We need a cover for the battery side of the robot's middle module, 4,000 a year. It lives in full sun and dust. Measure from the module's centre, X along the rails, heights from the suction cup's lip, in mm.
- It stands on the base's rim, whose outside is at X ±57 and Y 90, at height 53 and is held by one screw from below at (50, 82), whose seat is at 50.
- The battery, 60.6 × 23.4, rises at (7.5, 71.3) to height 86. A contact block, 22 × 9 × 3.4, sits on top of it and is fixed to this cover; its wires leave toward the centre through a rubber seal in the middle cover. The seal's block, 12 wide at X 7.5 and from 70 to 90.7 high, presses on this cover and shuts the wires' way out against dust.
- Rail posts about 10 across pass at (±49, 67).
- A slide eye stands at height 70, with screws at (−50.5, 80) and (−30.5, 80) into bosses of the base that end at 68. It holds a rod 12 across, which runs on over the battery at Y 80 with its underside at 93.
- The middle cover's wall is at Y 54. Its lug is screwed down at (−33, 58.5), height 70, and the joint needs a dust strip 4 high.
- The rail's ledge is at 93, and the heads come to X ±59.

Sun and 4,000 pieces a year point to moulded ASA, drawn straight up with 0.5 to 1° of draft.

The deck lies at 70, where the slide eye and the lug need it. Only over the battery does it rise, as a well to 91.2, which leaves 1.8 mm under the rail's ledge and the rod. The well's roof is 1.8 mm thick and holds the contact block at 86 to 89.4. A notch in its inner side, 8 mm wide at the top and 10.3 mm at the deck, lets the wires out, and the seal's 12 mm block covers it.

The eye's two screws pass through 3.4 mm holes into the base, so they clamp the deck and help the single screw from below to hold the cover. The rail posts pass through 10.4 mm holes. Along the inner edge a 1.4 mm lip hangs from the deck and backs the foam strip that the middle cover's wall presses. A boss beside it takes the lug's screw.

The part in build123d (millimetres):

```python
"""Battery hood. A lip under its inner edge carries the foam strip that the middle cover presses."""

import math
from build123d import *

WALL, DRAFT, RIB_DRAFT, SHUT_DRAFT = 2.0, 1.0, 0.5, 3.5  # the last where cavity and core shut on each other
BOSS_D, PILOT_D, CLEAR_D, SINK_D = 6.5, 2.3, 3.4, 6.3  # for ST2.9 screws and their heads
SEAM_Z = 53
DECK_Z = 70
ROD = (80, 99)
RACK_Y = 67
MIDDLE_CLIP_X = -40.5
CLIP_HOLES = 20
WING_Y = 90
SIDE_Y = 54.6
SINK_Z = 50
EAR_Y = 58.5  # a cover's screws are reached from above, between the cover and the rail
MIDDLE_X = 57
TOWER, MIDDLE_EAR, MIDDLE_SCREW = (49, RACK_Y), (-33, EAR_Y), (50, 82)
STRIP = (4, 2)
STRIP_Y = 55.2
STRIP_LIP = 1.4
PACK = (7.5, 71.3)
PACK_L = 60.6
PACK_W = 23.4
PACK_TOP = 86
ACROSS = Plane.YZ  # sketches in (y, z), heights along x
LENGTHWISE = Plane(origin=(0, 0, 0), x_dir=(0, 0, 1), z_dir=(0, 1, 0))  # sketches in (z, x), heights along y
SIDES = (1, -1)


def lean(height, draft=DRAFT):
    return abs(height) * math.tan(math.radians(draft))


def rect(u0, u1, v0, v1, r=0):
    return [(u0, v0, r), (u1, v0, r), (u1, v1, r), (u0, v1, r)]


def centred(at, length, width, r=0):
    return rect(at[0] - length / 2, at[0] + length / 2, at[1] - width / 2, at[1] + width / 2, r)


def paired(points):
    """Each point and its mirror image across the centre line."""
    return [(x, side * y) for x, y in points for side in SIDES]


def outline(corners, inset=0.0):
    """A closed wire through corners (u, v) or (u, v, radius), moved inward by inset."""
    if sum(a[0] * b[1] - a[1] * b[0] for a, b in zip(corners, corners[1:] + corners[:1])) < 0:
        corners = corners[::-1]
    points, stops = [Vector(c[0], c[1]) for c in corners], []
    for k, corner in enumerate(corners):
        come, go = (points[k] - points[k - 1]).normalized(), (points[(k + 1) % len(points)] - points[k]).normalized()
        turn = math.atan2(come.cross(go).Z, come.dot(go))
        inward = Vector(-come.Y - go.Y, come.X + go.X).normalized()
        at = points[k] + inward * (inset / math.cos(turn / 2))
        if len(corner) < 3 or not corner[2]:
            stops.append([at])
            continue
        r = max(corner[2] - math.copysign(1, turn) * inset, 0.2)
        reach = r * abs(math.tan(turn / 2))
        stops.append([at - come * reach, at + inward * math.copysign(r / math.cos(turn / 2) - r, turn), at + go * reach])
    edges = []
    for stop, following in zip(stops, stops[1:] + stops[:1]):
        if len(stop) == 3:
            edges.append(Edge.make_three_point_arc(*stop))
        edges.append(Edge.make_line(stop[-1], following[0]))
    return Wire(edges)


def pad(corners, start, end, inset=0.0, draft=DRAFT, plane=Plane.XY):
    """An extrusion that has its outline at start and narrows by the draft toward end."""
    first = plane.offset(start) * outline(corners, inset)
    if not draft:
        return Solid.extrude(Face(first), plane.z_dir * (end - start))
    return Solid.make_loft([first, plane.offset(end) * outline(corners, inset + lean(end - start, draft))], ruled=True)


def post(at, d, start, end, draft=RIB_DRAFT, plane=Plane.XY):
    """A round boss or core pin: d across at start, narrowing by the draft toward end."""
    base = Plane(plane.from_local_coords((*at, start)), plane.x_dir, plane.z_dir * math.copysign(1, end - start))
    if not draft:
        return Solid.make_cylinder(d / 2, abs(end - start), base)
    return Solid.make_cone(d / 2, d / 2 - lean(end - start, draft), abs(end - start), base)


def bore(at, d, start, end, plane=Plane.XY):
    return post(at, d, start, end, 0, plane)


def pilot(at, start, end, plane=Plane.XY):
    """The cored hole for a tapping screw, with its lead-in."""
    way = math.copysign(1, end - start)
    return post(at, PILOT_D + 0.15, start, end, RIB_DRAFT, plane).fuse(post(at, PILOT_D + 0.8, start, start + way * 0.6, 35, plane))


def cut(*solids):
    add(list(solids), mode=Mode.SUBTRACT)


def softened(solid, radius, top=True):
    """The solid with the edges round its top, or its bottom, rounded."""
    face = solid.faces().sort_by(Axis.Z)[-1 if top else 0]
    return solid.fillet(radius, face.edges())


def ear_bosses(points):
    add([post(at, BOSS_D, DECK_Z - 9.7, DECK_Z - 1, -RIB_DRAFT) for at in points])
    cut(*[pilot(at, DECK_Z, DECK_Z - 8.2) for at in points])


def notch(u, width, top, r, start, end, plane=ACROSS):
    """A slot in a wall, open at the bottom. The mould shuts along its sides, so they lean."""
    foot = width / 2 + lean(top - 40, SHUT_DRAFT)
    corners = [(u - foot, 40), (u + foot, 40), (u + width / 2, top, r), (u - width / 2, top, r)]
    return pad(corners if plane is ACROSS else [(z, x, *rest) for x, z, *rest in corners], start, end, draft=0, plane=plane)


def wing_shell(x0, x1, side, inset=0.0):
    """A side cover's body: square toward the module, rounded along its outer edge."""
    body = softened(pad(rect(x0, x1, -WING_Y, WING_Y, 4), SEAM_Z, DECK_Z - inset, inset), 3.5 - inset)
    return body & pad(rect(x0 - 5, x1 + 5, side * (SIDE_Y - inset), side * 100), SEAM_Z, DECK_Z + 1, draft=RIB_DRAFT)


TOWERS = paired([(side * TOWER[0], TOWER[1]) for side in SIDES])
MIDDLE_CLIP_SCREWS = [(MIDDLE_CLIP_X + side * CLIP_HOLES / 2, ROD[0]) for side in SIDES]
CONTACT_T = 3.4


def pack_well(inset=0.0):
    return softened(pad(centred(PACK, PACK_L + 4.4, PACK_W + 4.4, 6), DECK_Z - 3.5 - inset, PACK_TOP + CONTACT_T + 1.8 - inset, inset, RIB_DRAFT), 3 - inset)


def contact_notch():
    return notch(PACK[0], 8, PACK_TOP + CONTACT_T - 0.2, 1, STRIP_Y + STRIP_LIP, PACK[1] - PACK_W / 2 + 1, LENGTHWISE)


with BuildPart() as cover:
    add([wing_shell(-MIDDLE_X, MIDDLE_X, 1), pack_well()])
    cut(wing_shell(-MIDDLE_X, MIDDLE_X, 1, WALL), pack_well(1.8))
    add(post(MIDDLE_SCREW, BOSS_D, SINK_Z, DECK_Z - 1, -RIB_DRAFT))
    add(pad(rect(1 - MIDDLE_X, MIDDLE_X - 1, STRIP_Y, STRIP_Y + STRIP_LIP), DECK_Z - WALL, DECK_Z - WALL - STRIP[0] - 0.5, draft=RIB_DRAFT))
    cut(pilot(MIDDLE_SCREW, SINK_Z, DECK_Z - WALL + 0.3), *[bore(at, CLEAR_D, DECK_Z - WALL, DECK_Z) for at in MIDDLE_CLIP_SCREWS])
    cut(*[bore(at, SINK_D + 4.1, DECK_Z - 5, DECK_Z) for at in TOWERS if at[1] > 0])
    cut(contact_notch())
    ear_bosses([MIDDLE_EAR])

result = cover.part
```
